The hitch of a towing robot has a short link with a pitch joint at each end. Extension springs bring both joints back when no cart is on. On each side of the link, one spring of each joint must hook onto the link near its first axle.

Datum: the first axle; "rear" points to the cart.
- The axle runs in a 20 mm steel tube that is part of the link.
- Both springs of a side lie in one plane square to the axle, 49 mm from the link's middle.
- The first spring pulls straight up. Its hook's wire sits 9 mm in front of the axle and 44 mm above it.
- The second pulls to the rear, rising 9°. Its hook's wire sits 23 mm behind the axle and 19 mm below.
- Springs: 1.5 mm wire, 12 mm outside, up to 65 N each.
- The link's floor is 31 mm below the axle.
- The springs are changed by hand, without tools.

600 a year.

Both hooks lie in one plane beside the axle, so a single flat plate can hold both springs. It is cut from 3 mm S235 with a 20.1 mm hole, slides onto the axle tube and is welded there. At least 4 mm of steel stays round the tube.

From that ring one finger points up and one to the rear, toward their springs. They are 8 mm wide, which leaves 2.25 mm of steel on each side of the hole. The spring's end loop stands square to the plate and is 9 mm inside, so it passes round the 3 mm sheet and over the tip. The tips are rounded and end 3.6 mm past the hook's wire. Each finger has a 3.5 mm hole, drilled, in which 1.5 mm wire hooks in by hand and can tilt as the joint moves.

Stress is no issue: beside the hole 2 × 2.25 × 3 mm carries 65 N, or 5 MPa. The thickness serves welding and handling.

The lower edge is 23 mm below the axle and clears the link's floor by 8 mm.

CAD program (build123d, mm):

```python
"""Shared anchor. x runs along the first axle, y to the rear and z up; the axle is at PITCH_1 (y, z), not at the origin, and the plate's middle is at x = 0."""

import math
from build123d import *

YZ = Plane.YZ
SHEET = 3
PITCH_1 = (59, -460)
EYE_HOLE, EYE_BEHIND, EYE_TIP = 3.5, 0.7, 3.6  # where a spring hooks in, from the middle of its wire
ROCKER_TUBE = (20, 14, 120.5)


def corners(points, inset=0.0, closed=True):
    """Corners (x, y, radius) of a line that runs anticlockwise, moved to its left by inset; each radius keeps its centre."""
    points, out = [(*p, 0)[:3] for p in points], []
    for k, (x, y, r) in enumerate(points):
        here = Vector(x, y)
        before = (here - Vector(*points[k - 1][:2])).normalized()
        after = (Vector(*points[(k + 1) % len(points)][:2]) - here).normalized()
        if not closed:
            before, after = (after, after) if k == 0 else (before, before) if k == len(points) - 1 else (before, after)
        mitre = (before + after) / (1 + before.dot(after))
        out.append((x - inset * mitre.Y, y + inset * mitre.X, r and r - math.copysign(inset, before.cross(after).Z * inset)))
    return out


def outline(points, inset=0.0):
    """A face through corners (x, y) or (x, y, radius)."""
    points, runs = corners(points, inset), []
    for k, (x, y, r) in enumerate(points):
        here = Vector(x, y)
        back, on = ((Vector(*points[j % len(points)][:2]) - here).normalized() for j in (k - 1, k + 1))
        half = math.radians(back.get_angle(on)) / 2
        runs.append([here + back * (r / math.tan(half)), here + (back + on).normalized() * (r / math.sin(half) - r), here + on * (r / math.tan(half))] if r > 0 else [here])
    edges = []
    for run, following in zip(runs, runs[1:] + runs[:1]):
        edges += [Edge.make_three_point_arc(*run)] if len(run) == 3 else []
        edges += [Edge.make_line(run[-1], following[0])] if (following[0] - run[-1]).length > 1e-6 else []
    face = Face(Wire(edges))
    return face if face.normal_at().Z > 0 else -face


def prism(face, plane, start, end, mode=Mode.ADD, taper=0):
    """Extrudes a flat outline that is drawn on plane, from start to end along the plane's axis (x, y or z)."""
    axis = Vector(*(abs(v) for v in plane.z_dir))
    return extrude((Plane(plane.origin + axis * start, plane.x_dir, plane.z_dir)).location * face, amount=abs(end - start), dir=axis * math.copysign(1, end - start), taper=taper, mode=mode)


def rod(d, plane, start, end, at=((0, 0),), mode=Mode.ADD):
    """Round bosses square to plane, from start to end, at points of that plane."""
    axis = Vector(*(abs(v) for v in plane.z_dir))
    add([Solid.make_cylinder(d / 2, abs(end - start), Plane(plane.from_local_coords((u, v)) + axis * min(start, end), z_dir=axis)) for u, v in at], mode=mode)


def holes(d, plane, start, end, at=((0, 0),)):
    rod(d, plane, start, end, at, Mode.SUBTRACT)


UPPER_SPRING = (50, -416)
LOWER_SPRING = (82, -479)

(y, z), (uy, uz), (ly, lz) = PITCH_1, UPPER_SPRING, LOWER_SPRING
with BuildPart() as part:
    prism(outline([(y - 15, lz - 4, 12), (ly + EYE_TIP, lz - 4, 3.5), (ly + EYE_TIP, lz + 4, 3.5), (ly - 6, lz + 4), (y + 14, z + 12, 10),
                   (uy + 4, uz - 4), (uy + 4, uz + EYE_TIP, 3.5), (uy - 4, uz + EYE_TIP, 3.5)]), YZ, -SHEET / 2, SHEET / 2)
    holes(ROCKER_TUBE[0] + 0.1, YZ, -SHEET, SHEET, [PITCH_1])
    holes(EYE_HOLE, YZ, -SHEET, SHEET, [(uy, uz - EYE_BEHIND), (ly - EYE_BEHIND, lz)])

result = part.part
```
